A pocket quadcopter needs a silver mirrored top that holds the electronics and closes four arms' pivots. Heights are from the ground and plan positions from the body's middle: the lower shell meets it at 20 mm, the seam dipping 9° from 23 mm ahead of the middle, and its nose face, which leans 26° forward from 25 mm ahead at 8.6 mm height, rises into the top's open front; 3 mm pivot posts with 1.1 mm holes end at 22.05 mm, at ±16.6 mm across and ±18.75 mm along; 4.7 mm wide arms swing below that height, from 21° toward their own end through 94° in front and 113.5° behind; the circuit board's top is at 19 mm, and a 19 mm wide video module's board, 9.5 mm ahead of the middle, tops out at 22.8 mm. Landings lift corners with 20 N, forced arms push stops with 42 N, lamps at the board's front corners must show, a switch lever crosses the left seam 6.2 mm aft, and 200,000 a year allow no slides.

The mirror decides the material: ABS moulds with a good surface and takes vacuum metallising under lacquer. The outside is a faceted dome, 0.95 mm thick, with its flanks drafted 3.5° so that it leaves a polished cavity cleanly.

Four ears reach out over the pivots. In each, a 4.4 mm boss comes down on the post, and a recess takes the head of a 1.4 × 5 mm screw with about 1 mm of plastic under it. That clamps boss to post and leaves the arm free. The ears' skirts are cut away over the arms' swing, and their ends are the stops, with a buttress of two ribs behind the open one.

Three pairs of ribs hold the board down, and another pair stands 0.1 mm above the video module. Two bevelled diamonds show the lamps and let air in. They open upward, and the switch slot opens at the rim, so nothing needs a slide.

The mirror shows a sink mark over any rib thicker than about 60% of the wall, which is 0.57 mm here. Ribs as thick as the wall would grow from 0.95 mm at the foot to 1.14 mm at the top, so the dome's ribs are 0.35 mm at the foot, which their draft brings to 0.54 mm at the top. Solid buttresses would make the ears 2.35 mm thick, so each is cored from below into two ribs, 0.5 mm at the foot and 0.55 mm at the top. They stand square to the open arm, take its push edge on and tie the skirt to the boss.

The part in FreeCAD (millimetres):

```python
"""Upper shell."""

import math
import FreeCAD as App
import Part
from FreeCAD import Vector

WALL = 0.95
SEAM, BELLY = 20, 8.6  # heights above the floor
SEAM_KNEE, SEAM_DIP = -23, 9  # ahead of this y the seam dips toward the nose, by this angle
NOSE_Y, NOSE_LEAN = -25, 26  # the nose face at the belly, and its lean
TAIL_Y, TAIL_LEAN = 30.5, 8  # the tail at the seam; the canopy's lean there
FLANK_DRAFT, RIB_DRAFT, EAR_DRAFT = 3.5, 0.6, 3
TAIL_EDGE = 1.2
CANOPY = [(-32.5, 9.1, 20.2, 8.4, 0.9, 1.5, 1.8),
          (-30.5, 9.5, 22.6, 8.7, 0.9, 1.7, 1.8),
          (-27.5, 10.0, 24.9, 9.0, 0.9, 2.1, 1.7),
          (-22.5, 10.7, 27.0, 9.4, 0.9, 2.6, 1.4),
          (-14, 11.3, 28.9, 9.9, 0.9, 3.1, 1.1),
          (-4, 11.5, 29.8, 10.2, 0.9, 3.2, 1.0),
          (6, 11.5, 29.8, 10.1, 0.9, 2.9, 1.0),
          (15, 11.1, 28.7, 9.7, 0.9, 2.3, 1.0),
          (23, 10.4, 26.6, 9.2, 0.9, 1.9, 1.2),
          (31, 9.1, 22.8, 8.3, 0.9, 1.6, 1.6)]
LAMP_AT, LAMP_FACING = Vector(7.8, -25.7, 25), Vector(0.25, -0.38, 0.9)  # the left diamond, and the canopy's normal there
LAMP_CORNERS = [(-1.6, -0.2), (0, -2.2), (1.6, 0.2), (0.6, 2.4)]
LAMP_BEVEL, LAMP_FLARE = 0.6, 1.6  # half the height of its bevel, and the diamond's scale at the bevel's outer end
LENS_Z = 14.8
PIVOT_X, PIVOT_Y = 16.6, 18.75
EAR_R, EAR_TOP, EAR_BOTTOM = 4.4, 24.4, 16
EAR_FLOOR = EAR_BOTTOM + WALL
EAR_SWEEPS = (24, 35)  # the ear's two edges, from the cross direction
EAR_ROOT_X = 8  # where the ear ends inside the body
EAR_TOP_EDGE = 2
FLANK_AT, FLANK_TAPER = (11.1, 15.5), 3.6  # the flank where an ear meets it, and its angle in plan
EAR_BLEND = [(-1.6, 1.4), (-0.2, 0.8), (0.15, 0.4), (0.45, 0.17), (0.8, 0.05), (1.3, -0.03)]  # the cove at an ear's root: out from the flank, proud of the ear
DIMPLE_AT, DIMPLE_D, DIMPLE_DEPTH = 4.5, 2, 0.25
OPEN = 21  # an open arm's sweep from the cross direction
FOLD_FRONT, FOLD_REAR = 94, 113.5
POST_PLAY = 0.1
END_PLAY = 0.05
THRUST_D = 4.4
STOP_DEEP, STOP_FOOT, STOP_END = 2, 1, 21.1  # buttresses behind the skirts' ends; the leads pass below them
STOP_RIBS, STOP_RIB = (0.7, 1.9), 0.5  # each buttress is two ribs: their places along the open arm, and their thickness at the foot
SCREW_SEAT = 23.1
SCREW_RECESS = 3
SCREW_CLEAR = 1.6
ARM_W = 4.7
ARM_BOTTOM, ARM_SEAM, ARM_TOP = 17.8, 19.8, 22
RIB = 0.35  # at the foot; the draft brings it to 0.54 at the top, below 60 % of the wall, to spare the mirror sink marks
BOARD_Z = 18.2
BOARD_T = 0.8
BOARD_HALF = 10.1
BOARD_TOP = BOARD_Z + BOARD_T
SHELL_PLAY = 0.1  # where one shell reaches into the other
BRACE_Y = 21.3
CLAMPS = ((9, 0), (8.4, -BRACE_Y), (8.4, BRACE_Y))  # ribs of the canopy that hold the board down and locate the shells
SWITCH_Y, SWITCH_SIZE, SWITCH_LEVER, SWITCH_TRAVEL = 6.2, (2.6, 6.7, 1.4), (2.5, 1.3, 1.1), 1.5
SWITCH_Z = BOARD_TOP + SWITCH_SIZE[2] / 2
SLOT_L, SLOT_H = SWITCH_LEVER[1] + SWITCH_TRAVEL + 1.2, SWITCH_LEVER[2] + 0.8
PAD_SIZE = (8, 6, 3)  # foam between the circuit board and the video module
VIDEO_SIZE, VIDEO_Y = (19, 13, 0.8), -9.5  # the video module's board, and the y of its middle
VIDEO_Z = BOARD_TOP + PAD_SIZE[2]
KEEPER_X = 8.6  # two ribs of the canopy stand over the module's ends
CORNERS = {"front left": (1, -1), "front right": (-1, -1), "rear left": (1, 1), "rear right": (-1, 1)}
PIVOTS = [(sx * PIVOT_X, sy * PIVOT_Y) for sx, sy in CORNERS.values()]


def tan(angle):
    return math.tan(math.radians(angle))


def polar(r, angle):
    return Vector(r * math.cos(math.radians(angle)), r * math.sin(math.radians(angle)), 0)


def fold(sy):
    return FOLD_FRONT if sy < 0 else FOLD_REAR


def by_pivot(sx, sy, offset, z):
    """A point at height z, given in plan from the rear left pivot, at the pivot of any corner."""
    return Vector(sx * (PIVOT_X + offset.x), sy * (PIVOT_Y + offset.y), z)


def to_corners(shape):
    """A shape at the rear left corner, and its mirror images at the other three."""
    pair = [shape, shape.mirror(Vector(), Vector(0, 1, 0))]
    return pair + [s.mirror(Vector(), Vector(1, 0, 0)) for s in pair]


def beyond(point, normal, inset=0):
    """All that lies outside a plane, or outside the same plane further in."""
    box = Part.makeBox(200, 200, 200, Vector(-100, -100, -inset))
    return box.transformed(App.Placement(point, App.Rotation(Vector(0, 0, 1), normal)).toMatrix())


def arc(a, b, c):
    return Part.Arc(a, b, c).toShape()


# a point and the outward normal of each end face
NOSE = (Vector(0, NOSE_Y - (LENS_Z - BELLY) * tan(NOSE_LEAN), LENS_Z), Vector(0, -1, -tan(NOSE_LEAN)))
CANOPY_TAIL = (Vector(0, TAIL_Y, SEAM), Vector(0, 1, tan(TAIL_LEAN)))


def flip(p):
    return Vector(-p.x, p.y, p.z)


def canopy(inset=0):
    """The dome, or the same surface further in; it runs on below the seam and past the nose face."""
    sections = []
    for k, (y, half, top, shoulder, crown, facet, radius) in enumerate(CANOPY):
        before, after = CANOPY[max(k - 1, 0)], CANOPY[min(k + 1, len(CANOPY) - 1)]
        top -= inset * math.hypot(1, (after[2] - before[2]) / (after[0] - before[0]))
        foot, knee = [Vector(half - inset + (SEAM - z) * tan(FLANK_DRAFT), y, z)
                      for z in (BELLY + 4, top - crown - facet + inset / 2)]
        corner = Vector(shoulder - 0.8 * inset, y, top - crown + 0.15 * inset)
        # the round between the facet and the arc of the crown
        r = max(radius - inset, 0.4)
        rise = top - corner.z
        crown_r = (corner.x ** 2 + rise ** 2) / (2 * rise)
        crown_centre = Vector(0, y, top - crown_r)
        along = (corner - knee).normalize()
        base = knee + Vector(-along.z, 0, along.x) * r
        w = base - crown_centre
        b = w.dot(along)
        t = -b + math.sqrt(b * b - w.dot(w) + (crown_r - r) ** 2)
        centre = base + along * t
        start = knee + along * t
        end = crown_centre + (centre - crown_centre) * (crown_r / (crown_r - r))
        middle = centre + (start + end - centre * 2).normalize() * r
        edges = Part.makePolygon([start, knee, foot, flip(foot), flip(knee), flip(start)]).Edges
        edges += [arc(flip(start), flip(middle), flip(end)),
                  arc(flip(end), Vector(0, y, top), end),
                  arc(end, middle, start)]
        sections.append(Part.Wire(edges))
    dome = Part.makeLoft(sections, True, False, False, 8)
    dome = dome.cut(beyond(*CANOPY_TAIL, inset)).Solids[0]
    if not inset:
        point, normal = CANOPY_TAIL
        rim = [e for e in dome.Edges if all(abs((v.Point - point).dot(normal)) < 1e-3 for v in e.Vertexes)]
        rim.sort(key=lambda e: e.CenterOfMass.z)
        dome = dome.makeFillet(TAIL_EDGE, rim[1:])
    return dome


def hull(inset):
    """The flanks of the tub under the canopy, further in; they run on above the seam."""
    outlines = []
    for z in (BELLY + inset, SEAM + 4):
        side = [Vector(half - inset + (z - SEAM) * tan(FLANK_DRAFT), y, z) for y, half, *_ in CANOPY]
        other = [flip(p) for p in side[::-1]]
        left, right = Part.BSplineCurve(), Part.BSplineCurve()
        left.interpolate(side)
        right.interpolate(other)
        outlines.append(Part.Wire([left.toShape(), Part.makeLine(side[-1], other[0]),
                                   right.toShape(), Part.makeLine(other[-1], side[0])]))
    return Part.makeLoft(outlines, True, True)


def under_seam():
    """All that lies below the seam of the two shells."""
    far = 60
    points = [(-far, -far), (far, -far), (far, SEAM), (SEAM_KNEE, SEAM),
              (-far, SEAM - (far + SEAM_KNEE) * tan(SEAM_DIP)), (-far, -far)]
    outline = Part.makePolygon([Vector(-far, y, z) for y, z in points])
    return Part.Face(outline).extrude(Vector(2 * far, 0, 0))


def ear_plan(r, z):
    tangents = [polar(r, 90 + EAR_SWEEPS[0]), polar(r, EAR_SWEEPS[1] - 90)]
    roots = [t - Vector(1, tan(a), 0) * (PIVOT_X + t.x - EAR_ROOT_X) for t, a in zip(tangents, EAR_SWEEPS)]
    sides = Part.makePolygon([by_pivot(1, 1, p, z) for p in (tangents[0], *roots, tangents[1])])
    tip = arc(*[by_pivot(1, 1, p, z) for p in (tangents[1], polar(r, EAR_SWEEPS[0]), tangents[0])])
    return Part.Wire(sides.Edges + [tip])


def rear_left_ear(inset=0):
    """The rear left ear, or the room in it."""
    end = EAR_TOP - inset
    edge = max(EAR_TOP_EDGE - inset, 0.2)
    ear = Part.makeLoft([ear_plan(EAR_R - inset - (z - SEAM) * tan(EAR_DRAFT), z) for z in (SEAM - 1, end)], True, True)
    rim = [e for e in ear.Edges
           if e.BoundBox.ZMin > end - 0.01 and abs(e.CenterOfMass.x) > EAR_ROOT_X + 0.1]
    return ear.makeFillet(edge, rim)


def ears(inset=0):
    """The four ears, or the rooms in them."""
    return to_corners(rear_left_ear(inset))


def joined(side, bend):
    """An ear's side and the round above it as one smooth curve, with its foot and its top."""
    lower, upper = [e.Curve.toBSpline(*e.ParameterRange) for e in (side, bend)]
    top = max((1, lower.NbPoles), key=lambda k: lower.getPole(k).z)
    foot = min((1, upper.NbPoles), key=lambda k: upper.getPole(k).z)
    upper.setPole(foot, lower.getPole(top))
    lower.join(upper)
    ends = sorted((lower.getPole(1), lower.getPole(lower.NbPoles)), key=lambda p: p.z)
    return lower.toShape(), *ends


def ear_blends():
    """The coves in which the ears meet the flanks."""
    normal = polar(1, FLANK_TAPER)
    outlines = []
    for out, proud in EAR_BLEND:
        flank = Part.Plane(Vector(*FLANK_AT, SEAM) + normal * out, normal).toShape(-50, 50, -50, 50)
        edges = flank.common(rear_left_ear(-proud)).Faces[0].OuterWire.Edges
        upright = [e for e in edges if abs(e.Vertexes[0].Z - e.Vertexes[-1].Z) > 0.01]
        upright.sort(key=lambda e: e.CenterOfMass.z)
        front, front_foot, front_top = joined(*[e for e in upright if e.CenterOfMass.y < FLANK_AT[1]])
        rear, rear_foot, rear_top = joined(*[e for e in upright if e.CenterOfMass.y > FLANK_AT[1]])
        outlines.append(Part.Wire([Part.makeLine(front_foot, rear_foot), rear,
                                   Part.makeLine(rear_top, front_top), front]))
    return to_corners(Part.makeLoft(outlines, True, True))


def arm_ways():
    """The room that each arm sweeps between its ears. Its two sides are the arm's stops."""
    reach = 9
    ways = []
    for sx, sy in CORNERS.values():
        shut = OPEN - fold(sy)
        a, b = polar(ARM_W / 2, OPEN + 90), polar(ARM_W / 2, shut - 90)
        corners = (a, a + polar(reach, OPEN), polar(reach, (OPEN + shut) / 2), b + polar(reach, shut), b, Vector(), a)
        outline = Part.makePolygon([by_pivot(sx, sy, p, EAR_FLOOR) for p in corners])
        ways.append(Part.Face(outline).extrude(Vector(0, 0, ARM_TOP + END_PLAY - EAR_FLOOR)))
    return ways


def switch_slot():
    return Part.makeBox(3, SLOT_L, SLOT_H, Vector(BOARD_HALF, SWITCH_Y - SLOT_L / 2, SWITCH_Z - SLOT_H / 2))


def rounded(points, r):
    """A closed polygon with rounded corners."""
    arcs = []
    for k, p in enumerate(points):
        u = (points[k - 1] - p).normalize()
        v = (points[(k + 1) % len(points)] - p).normalize()
        half = u.getAngle(v) / 2
        back = r / math.tan(half)
        arcs.append((p + u * back, p + (u + v).normalize() * (r / math.sin(half) - r), p + v * back))
    edges = []
    for k, (start, middle, end) in enumerate(arcs):
        edges += [arc(start, middle, end), Part.makeLine(end, arcs[(k + 1) % len(arcs)][0])]
    return Part.Wire(edges)


def lamp_windows():
    """Two diamonds, each a drafted opening inside a bevel."""
    slope = (Vector(LAMP_FACING.z, 0, -LAMP_FACING.x).normalize(), Vector(LAMP_FACING).normalize())
    upright = (Vector(1, 0, 0), Vector(0, 0, 1))
    windows = []
    for (across, normal), half, sizes in ((upright, 3, (0.8, 0.95)), (slope, LAMP_BEVEL, (0.8, LAMP_FLARE))):
        along = normal.cross(across)
        diamonds = []
        for way, size in zip((-1, 1), sizes):
            middle = LAMP_AT + normal * (way * half)
            corners = [middle + across * (size * x) + along * (size * y) for x, y in LAMP_CORNERS]
            diamonds.append(rounded(corners, 0.35 * size))
        window = Part.makeLoft(diamonds, True, True)
        windows += [window, window.mirror(Vector(), Vector(1, 0, 0))]
    return windows


def screw_holes():
    """Recess and clearance hole of the four pivot screws."""
    holes = []
    for x, y in PIVOTS:
        deep = SCREW_SEAT - ARM_TOP - END_PLAY
        holes.append(Part.makeCone(SCREW_RECESS / 2, SCREW_RECESS / 2 + 0.1, 2, Vector(x, y, SCREW_SEAT)))
        holes.append(Part.makeCylinder(SCREW_CLEAR / 2, deep, Vector(x, y, SCREW_SEAT - deep)))
    return holes


def drafted_rib(x1, x2, y1, y2, z, height):
    """An upright rib, given by its foot; the draft widens it toward the top."""
    outlines = []
    for up in (0, height):
        g = up * tan(RIB_DRAFT)
        corners = [(x1 - g, y1 - g), (x2 + g, y1 - g), (x2 + g, y2 + g), (x1 - g, y2 + g), (x1 - g, y1 - g)]
        outlines.append(Part.makePolygon([Vector(x, y, z + up) for x, y in corners]))
    return Part.makeLoft(outlines, True, True)


def stop_buttresses():
    """Behind each skirt's end two ribs, square to the open arm, brace it; over the arm they reach to the boss."""
    far = ARM_W / 2 + STOP_DEEP
    room = rear_left_ear(0.1)
    post = Part.makeCylinder(ARM_W / 2 + 2 * POST_PLAY, ARM_TOP - ARM_BOTTOM + 2 * END_PLAY,
                             Vector(PIVOT_X, PIVOT_Y, ARM_BOTTOM - END_PLAY))
    ways = arm_ways()
    braces = []
    for out in STOP_RIBS:
        brace = drafted_rib(out - STOP_RIB / 2, out + STOP_RIB / 2, STOP_FOOT, far, STOP_END, EAR_TOP - ARM_SEAM)
        brace.rotate(Vector(), Vector(0, 0, 1), OPEN)
        brace.translate(Vector(PIVOT_X, PIVOT_Y, 0))
        for b in to_corners(brace.common(room).cut(post)):
            for way in ways:
                b = b.cut(way)
            braces += b.Solids
    return braces


below = under_seam()
ribs = []
rib_room = canopy(WALL / 2)
rib_limit = below.cut(hull(WALL + SHELL_PLAY))
for z, places in ((BOARD_TOP, CLAMPS), (VIDEO_Z + VIDEO_SIZE[2] + SHELL_PLAY, [(KEEPER_X, VIDEO_Y)])):
    for x, y in places:
        rib = drafted_rib(x, x + 3, y - RIB / 2, y + RIB / 2, z, 12)
        for solid in rib.common(rib_room).cut(rib_limit).Solids:
            ribs += [solid, solid.mirror(Vector(), Vector(1, 0, 0))]

shell = canopy().fuse(ears()).fuse(ear_blends())
shell = shell.cut(beyond(*NOSE))
shell = shell.cut(below)
shell = shell.cut(canopy(WALL))
for opening in ears(WALL) + arm_ways() + [switch_slot()] + lamp_windows():
    shell = shell.cut(opening)
shell = shell.fuse(stop_buttresses())
shell = shell.fuse(ribs)
# bosses that the screws draw onto the posts
shell = shell.fuse([Part.makeCone(THRUST_D / 2, THRUST_D / 2 + 0.05, EAR_TOP - WALL / 2 - ARM_TOP,
                                  Vector(x, y, ARM_TOP + END_PLAY)) for x, y in PIVOTS])
for hole in screw_holes():
    shell = shell.cut(hole)
ball = (DIMPLE_D ** 2 / 4 + DIMPLE_DEPTH ** 2) / (2 * DIMPLE_DEPTH)
for sx, sy in CORNERS.values():
    dimple = Part.makeSphere(ball)
    dimple.rotate(Vector(), Vector(1, 0, 0), 90)
    dimple.translate(by_pivot(sx, sy, polar(-DIMPLE_AT, sum(EAR_SWEEPS) / 2), EAR_TOP + ball - DIMPLE_DEPTH))
    shell = shell.cut(dimple)

result = shell.removeSplitter()
Part.show(result)
```
